A hollow drive shaft with a mitre gear runs down the neck of a robot's wrist. This part holds its bearings, so that the shaft is built on a bench and slid in as one unit.

Distances are from the wrist centre, back along the neck.

1. The wrist casting has a recess 118 across from 270 to 254, a bore of 88 from 254 to 222, and a rough cored way 84 across beyond.
2. The next reducer closes the recess at 270.
3. Two ball bearings, 68 across and 12 wide, lie at 200 to 188 and 76 to 64. One goes in from each end. They must keep this distance.
4. The shaft between them is 45 mm across.
5. The gear pushes sideways with up to 1.5 kN, 33 mm from the wrist centre. A second shaft, carried inside the first, adds up to 2.1 kN at 19 mm.
6. Annual need is 3,000.

Both bearing seats must line up over a span of 124 mm, and a cast neck can't easily be bored that deep from one end. A turned sleeve solves it. It is C45, made from hollow bar, which saves drilling out the bore. The flange still costs much metal: 200 mm of bar, 118 across with a 60 mm hole, weighs 12.7 kg and the sleeve 3.3, so three quarters is cut away. At 3,000 a year, a forged blank should be priced before bar is ordered.

The rear has a flange 116 across and 8 thick, and a pilot of 87.97 that is 30 long. Only this pilot locates the sleeve. Ahead of it the outside drops to 80 mm, which leaves 2 mm to the rough cored wall.

The bore is 68 mm at both ends and 62 between. The two shoulders face outward, and each stops one bearing, which fixes their distance. The wall is 6 mm at the front seat. There both pushes make (1.5 × 161 + 2.1 × 175) / 124 = 4.9 kN, or 6 MPa of pressure on the seat.

Four M6 screws on a 103 mm circle hold the flange. Their 6 mm heads end 2 mm short of the reducer.

The part in CadQuery (millimetres):

```python
"""Cartridge. The origin is the wrist centre and Z points forward along the neck, so distances back from the centre are negative here."""

import cadquery as cq

LEAD_IN = 0.5
RUN_IN = 0.3  # a cut begins this far outside its face
SNUG = 0.01  # off the diameter of a bearing's housing, M7
CLEAR = {6: 6.6}

CARTRIDGE_X = -254
SLIP = 0.03
MITRE_BACK = 64  # from the wrist centre back to the sleeve's front end, behind the mitre gear

back, front = CARTRIDGE_X - 8, -MITRE_BACK
flange, fit, sleeve = 116 / 2, (88 - SLIP) / 2, 80 / 2
seat, bore = (68 - SNUG) / 2, 62 / 2

# Half sections, (radius, height), with a lead-in on every edge that stands out
outside = [
    (flange - LEAD_IN, back),
    (flange, back + LEAD_IN),
    (flange, CARTRIDGE_X - LEAD_IN),
    (flange - LEAD_IN, CARTRIDGE_X),
    (fit, CARTRIDGE_X),
    (fit, -224 - LEAD_IN),
    (fit - LEAD_IN, -224),
    (sleeve, -224),
    (sleeve, front - LEAD_IN),
    (sleeve - LEAD_IN, front),
]
inside = [
    (seat + LEAD_IN, back),
    (seat, back + LEAD_IN),
    (seat, -188),
    (bore + LEAD_IN, -188),
    (bore, -188 + LEAD_IN),
    (bore, -76 - LEAD_IN),
    (bore + LEAD_IN, -76),
    (seat, -76),
    (seat, front - LEAD_IN),
    (seat + LEAD_IN, front),
]

cartridge = (
    cq.Workplane("XZ")
    .polyline(outside + inside[::-1])
    .close()
    .revolve(360, (0, 0), (0, 1))
)

screws = (
    cq.Workplane("XY", origin=(0, 0, back - RUN_IN))
    .polarArray(103 / 2, 45, 360, 4)
    .circle(CLEAR[6] / 2)
    .extrude(CARTRIDGE_X + 1 - back + RUN_IN)
)

result = cartridge.cut(screws)
```
